- A terminal bar that gathers the earth conductors on one side of a distribution board.
- Ten circuit conductors, each up to 4 mm across and each under its own M4 screw, worked from the front.
- It stands on two M5 studs 133 mm apart. Round each stud a 10 mm copper tube carries the current to the box. The nuts on top have 11.8 mm flanges.
- One feeder lug, with a foot 18 mm wide, is held by an M5 screw anywhere between the studs.
- Worst load: 25 kA for one 60 Hz cycle.
- Dry indoor air, up to 40 °C.
- Two a board, 4,000 a year. One version must serve both sides.

I take drawn copper bar, 10 x 10 mm, sawn to 146 mm. Ten 4.5 mm cross holes at 9.5 mm pitch fill one end and the middle, and a tapped M5 hole for the lug sits 47 mm from the middle at the other end. There the lug's foot clears both the last screw head and the stud's nut.

The cross holes lie low, 1 mm above the underside. That leaves 4.5 mm of M4 thread above them, where a centred hole would leave 2.75 mm.

The weakest section is through a way: 10 mm² below the hole and 27 mm² beside the screw, 37 mm² in all. One cycle at 25 kA is about 10⁷ A²s, which warms that section by some 40 K.

The cross holes are drilled before the screw holes are tapped into them. No die is needed.

The part in build123d (millimetres):

```python
"""Earth bar."""

from build123d import *

EARTH_L, EARTH_W, EARTH_T, EARTH_STUD_PITCH = 146, 10, 10, 133
WAY_Y = [-53 + 9.5 * k for k in range(10)]
WAY_D, WAY_THREAD, EARTH_THREAD, EARTH_HOLE = 4.5, 4, 5, 5.5
LUG_Y = 47


def disc(x, y, d, plane=Plane.XY):
    return plane * Face(Wire.make_circle(d / 2, Plane((x, y, 0))))


def level(z):
    return Plane.XY.offset(z)


ON_BASE = (Align.CENTER, Align.CENTER, Align.MIN)
CUT = Mode.SUBTRACT

with BuildPart() as bar:
    Box(EARTH_W, EARTH_L, EARTH_T, align=ON_BASE)
    extrude([disc(y, WAY_D / 2 + 1, WAY_D, Plane.YZ) for y in WAY_Y], EARTH_W, both=True, mode=CUT)
    extrude([disc(0, y, WAY_THREAD, level(WAY_D / 2 + 1)) for y in WAY_Y], EARTH_T, mode=CUT)
    with GridLocations(0, EARTH_STUD_PITCH, 1, 2):
        Hole(EARTH_HOLE / 2)
    with Locations((0, LUG_Y)):
        Hole(EARTH_THREAD / 2)

result = bar.part
```
